The robot's wrist swings between two prongs. On one side your part is the pivot, and the shaft that drives the tool passes through it.

Distances are outward from the wrist's cheek, along the pivot axis.
- Cheek: 44 mm bore; four M4 threads on a 54 mm circle.
- Prong: ball bearing 65 × 85 × 10, from 4 to 14 mm. It slides in the prong, so your part must hold it.
- Drive shaft: a matched pair of 12 × 24 × 6 bearings, from 5.5 to 17.5 mm, fitted from the wrist side. The shaft's collar beyond them is 15.5 mm.
- A bevel gear, 32 mm across, turns just inside the cheek's face and pushes the shaft outward with about 130 N. Its back, 24.3 mm across, reaches out to 0.6 mm, and its 20 mm hub to 5 mm.
- A belt pulley's flange begins at 21 mm.

Belt pull on the shaft is up to 480 N. Grease is on the inner side. 1,500 a year.

Everything here is round and shares one axis, so the piece is turned from C45 bar, which also keeps the bearing seats true to each other.

Outside, a 44 mm spigot 2.5 mm long centres it in the cheek. A 65 mm journal takes the large bearing with a press fit, up to a 70 mm collar that holds the ring. The piece ends at 19 mm, 2 mm short of the pulley.

Inside, a 37 mm mouth makes room for the bevel gear. It is 4 mm deep, so its floor lies at 1.5 mm and leaves 0.9 mm behind the gear, whose back reaches 0.6 mm. At 3 mm deep the floor would lie at 0.5 mm, and only the chamfer of the bore would keep them apart, by about 0.01 mm. The bearing pair slides into a 24.02 mm bore with retaining compound, because a second press fit would pinch the balls. A 1.5 mm lip at the outer end takes the gear's thrust, and a snap ring groove holds the pair from the other side.

Four M4 screws are sunk 7 mm, so their heads stay clear of the pulley. The journal is ground and the rest blackened.

The model, in CadQuery:

```python
"""Trunnion. z runs outward from the spigot's inner end, so the cheek's face is at z = 2.5."""

import cadquery as cq

PILOT_PLAY, SLIDE_FIT, PRESS = 0.04, 0.02, 0.01
CLEAR = {4: 4.5}
SINK = {4: 8}
B_BEARING = (65, 85, 10)
SHAFT_BEARING = (12, 24, 6)
TRUNNION_PILOT = 44
COLLAR, BEARING_SEAT, BEARING_PAIR, PAIR_START = 1.5, SHAFT_BEARING[1] + SLIDE_FIT, 2 * SHAFT_BEARING[2], 8
BORE_RING = 21.3, 24.8, 1  # SB 24: inside, groove and thickness

EDGE = 0.3
LENGTH = 2.5 + 14 + 5
PILOT_R = (TRUNNION_PILOT - PILOT_PLAY) / 2
JOURNAL_R = (B_BEARING[0] + PRESS) / 2
FLANGE_R = 70 / 2
MOUTH_R = 37 / 2
SEAT_R = BEARING_SEAT / 2
COLLAR_R = 20.5 / 2
SEAT_END = PAIR_START + BEARING_PAIR

# Corners (radius, z), with every sharp edge chamfered
outside = [
    (PILOT_R - EDGE, 0),
    (PILOT_R, EDGE),
    (PILOT_R, 2.5),
    (JOURNAL_R - EDGE, 2.5),
    (JOURNAL_R, 2.5 + EDGE),
    (JOURNAL_R, 16.5),
    (FLANGE_R - EDGE, 16.5),
    (FLANGE_R, 16.5 + EDGE),
    (FLANGE_R, LENGTH - EDGE),
    (FLANGE_R - EDGE, LENGTH),
]
inside = [
    (MOUTH_R + EDGE, 0),
    (MOUTH_R, EDGE),
    (MOUTH_R, 4),
    (SEAT_R + EDGE, 4),
    (SEAT_R, 4 + EDGE),
    (SEAT_R, SEAT_END),
    (COLLAR_R + EDGE, SEAT_END),
    (COLLAR_R, SEAT_END + EDGE),
    (COLLAR_R, SEAT_END + COLLAR - EDGE),
    (COLLAR_R + EDGE, SEAT_END + COLLAR),
]

trunnion = (
    cq.Workplane("XZ")
    .polyline(outside + inside[::-1])
    .close()
    .revolve(360, (0, 0), (0, 1))
)

# Groove for the bore ring
groove = (
    cq.Workplane("XY", origin=(0, 0, PAIR_START - BORE_RING[2] - 0.1))
    .circle(BORE_RING[1] / 2)
    .extrude(BORE_RING[2] + 0.1)
)
trunnion = trunnion.cut(groove)

# Cheek screws, with their heads sunk in the flange
trunnion = (
    trunnion.faces(">Z")
    .workplane(origin=(0, 0, 0))
    .polarArray(54 / 2, 45, 360, 4)
    .cboreHole(CLEAR[4], SINK[4], 7)
)

result = trunnion
```
